- Closes a small camera module into a tilting, ball-shaped ABS holder.
- Datum: the ball's centre, z toward the lens.
- The holder's back is a flat, 17.7 mm across, at z −2.5. A square pocket opens in it, 10.85 mm wide at the mouth. A recess in the pocket's −y side, 8.5 mm wide and out to y −6.7 at the mouth, gives the tail room to bend.
- The module is 10.5 mm square and its back face lies at z −1.7. It must not rattle.
- Its flat tail is 7 mm wide. It leaves at the module's edge at y −5.25, bends within the next 0.9 mm and runs straight back.
- The ball turns 15° each way in a close opening, so nothing but the tail may leave an 18.4 mm sphere about the datum.
- Only the tail's light pull acts on it. It is never reopened.
- 20,000 a year.

Since the joint is never reopened and the holder is ABS, the back is moulded in ABS too and cemented on. That needs no screws, for which there is no room.

It is a disc of 16.0 mm, 1.5 mm thick. Its outer edge lies √(8.0² + 4.0²) = 8.9 mm from the ball's centre while the back sits dead centre, inside the 9.2 mm limit.

A 10.5 mm square block rises 0.5 mm from the disc into the pocket. It centres the back with about 0.17 mm a side and stops 0.3 mm short of the module's back face. A 9 mm square of soft, self-adhesive foam, 0.5 mm thick, is stuck on the middle of the block, clear of the notch. The module squeezes it to 0.3 mm, so the back must be held down until the cement has set.

The block's height and the disc's width allow for parts that aren't quite true:

- A block 0.8 mm high, without foam, would only just touch the module. A module 0.1 mm thin would rattle, and one 0.1 mm thick would hold the disc off its cement. The foam takes up both: it is then 0.4 or 0.2 mm thick, and still squeezed.
- The block's play lets the disc sit 0.24 mm off centre toward a corner. The edge of a 16.4 mm disc would then lie √(8.44² + 4.0²) = 9.34 mm out, 0.14 mm past the limit. The 16.0 mm disc gives √(8.24² + 4.0²) = 9.16 mm at worst, and still covers the pocket's corners.

An open notch, 8 mm wide, runs from y −4.7 to the edge through disc and block. The tail lies in it with 0.5 mm on each side, and the back can be put on after the tail is in place, with nothing to thread through.

The part in CadQuery (millimetres):

```python
"""Camera back."""

from math import radians, tan
import cadquery as cq

BALL_R = 9.2
BALL_BACK = -2.5
SENSOR = 10.5
SENSOR_BACK = -1.7
SENSOR_TAIL = 7
FOAM_GAP = 0.3  # between block and module, for a foam pad 0.5 thick


def peg(d, root, tip, taper=0.6):
    """A drafted pin, boss or hole along z, d across at its tip."""
    h = abs(tip - root)
    cone = cq.Solid.makeCone(
        d / 2 + h * tan(radians(taper)), d / 2, h, cq.Vector(0, 0, root), cq.Vector(0, 0, tip - root)
    )
    return cq.Workplane(obj=cone)


def pad(w, l, root, tip, r=0, taper=1):
    """A drafted block or pocket along z, w x l at its tip, with corners of radius r."""
    sections = []
    for z, grow in ((root, abs(tip - root) * tan(radians(taper))), (tip, 0)):
        section = cq.Sketch().rect(w + 2 * grow, l + 2 * grow)
        if r:
            section = section.vertices().fillet(r + grow)
        sections.append(section.moved(cq.Location(cq.Vector(0, 0, z))))
    return cq.Workplane("XY").placeSketch(*sections).loft(ruled=True)


back = peg(2 * BALL_R - 2.4, BALL_BACK, BALL_BACK - 1.5, 2)  # within the ball even when off centre
back = back.union(pad(SENSOR, SENSOR, BALL_BACK, SENSOR_BACK - FOAM_GAP))
for z in (BALL_BACK - 1.5, SENSOR_BACK):  # the tail lies in an open notch
    back = back.cut(pad(SENSOR_TAIL + 1, 9, z, BALL_BACK, 0.5, 3).translate((0, -BALL_R, 0)))

result = back
```
